Where a robot's forearm turns in its elbow, grease must stay in and weld dust out. The part wanted is a fixed ring round the turning shaft that carries the shaft seal, 100 × 120 × 12. Distances run forward from the elbow's front face, which is 160 mm across, with twelve M4 threads on a 151 mm circle. The reducer's flange, 142 mm across, lies flush with that face, its screw heads standing 5 mm out; its 115 mm body reaches 10 mm forward. The seal sits from 17 to 29 mm. The shaft's own flange, 134 mm across, begins at 52 mm. A 6 mm gauge pin must pass in from the side at 41 mm, midway between two of the threads, to reach the shaft. The reducer's bearing carries the forearm, so only seal drag acts here. Make 400 a year.

With only a seal to hold, the ring can be light: 6061 aluminium, turned, so that the bore that centres it and the seal's bore are concentric.

It is centred on the reducer's 115 mm body, and the reducer also carries the shaft, so the seal runs true whatever the play in the screws. A recess 142.5 mm wide and 5.5 mm deep clears the reducer's screw heads. The 120 mm seal bore ends on a shoulder at 17 mm.

The flange is 160 mm across, to match the elbow, and 10 mm thick. Its rear face is plain, and grease that creeps past the centring bore would seep out there, so it is set on the elbow with a film of liquid sealant, laid afresh whenever the ring comes off. Ahead of it the sleeve is 134 mm across, level with the shaft's flange, and ends at 51 mm. That leaves a 1 mm gap, narrow enough to keep spatter off the seal. A reamed 6 mm hole through the sleeve's wall takes the gauge pin. Left open, it would let spatter in 9 mm ahead of the seal, whatever the gap keeps out, so a 6 mm push-in plug of silicone rubber closes it, pulled only for the gauge pin. The plug has a head, and reaches in 12 mm at most, which keeps it 5 mm clear of the turning shaft.

CAD program (CadQuery, mm):

```python
"""Collar."""

import math
import cadquery as cq

ZERO_PIN = 6  # at each joint's zero, a gauge pin passes through one link into the next
LEAD = 0.5  # lead-in chamfer
CLEAR = {3: 3.4, 4: 4.5, 5: 5.5, 6: 6.6, 8: 9, 10: 11, 12: 13.5, 16: 18}

J4_UNIT_OD, J4_UNIT_SCREW, J4_UNIT_BODY = 142, 5, 115  # size 32, hollow; its own bearing carries the forearm's 250 N m, of 580 allowed
J4_SEAL = (100, 120, 12)
NOSE_R, NOSE_X = 80, 146
COLLAR_R, COLLAR_T, COLLAR_END, COLLAR_PCD = 67, 10, 197, 151
J4_SEAL_X, J4_ZERO_X = 163, 187


def eased(points):
    """A polygon's corners, with those that carry a third number chamfered by it."""
    out = []
    for before, p, after in zip(points[-1:] + points[:-1], points, points[1:] + points[:1]):
        out += [tuple(p[i] + (q[i] - p[i]) * p[2] / math.dist(p[:2], q[:2]) for i in (0, 1)) for q in (before, after)] if len(p) > 2 else [p]
    return out


COLLAR_L, COLLAR_RECESS, SEAL_SEAT = COLLAR_END - NOSE_X, J4_UNIT_SCREW + 0.5, J4_SEAL_X - NOSE_X  # it is centred on the reducer's body, and holds only the seal; liquid sealant closes its rear face
COLLAR_SECTION = [
    ((J4_UNIT_OD + 0.5) / 2, 0, LEAD),
    (NOSE_R, 0, LEAD),
    (NOSE_R, COLLAR_T, LEAD),
    (COLLAR_R, COLLAR_T),
    (COLLAR_R, COLLAR_L, LEAD),
    (J4_SEAL[1] / 2 + 0.5, COLLAR_L, LEAD),
    (J4_SEAL[1] / 2 + 0.5, SEAL_SEAT + J4_SEAL[2] + 2),
    (J4_SEAL[1] / 2, SEAL_SEAT + J4_SEAL[2]),
    (J4_SEAL[1] / 2, SEAL_SEAT),
    (J4_UNIT_BODY / 2, SEAL_SEAT, 0.3),
    (J4_UNIT_BODY / 2, COLLAR_RECESS, LEAD),
    ((J4_UNIT_OD + 0.5) / 2, COLLAR_RECESS),
]

body = cq.Workplane("XZ").polyline(eased(COLLAR_SECTION)).close().revolve(360, (0, 0, 0), (0, 1, 0))

fixing = (
    cq.Workplane("XY", origin=(0, 0, -1))
    .polarArray(COLLAR_PCD / 2, 15, 360, 12)
    .circle(CLEAR[4] / 2)
    .extrude(COLLAR_T + 2)
)

# closed in service by a silicone plug, at most 12 long under its head
zero = (
    cq.Workplane("YZ", origin=(-COLLAR_R - 1, 0, J4_ZERO_X - NOSE_X))
    .circle(ZERO_PIN / 2)
    .extrude(COLLAR_R - J4_SEAL[1] / 2 + 1)
)

result = body.cut(fixing).cut(zero)
```
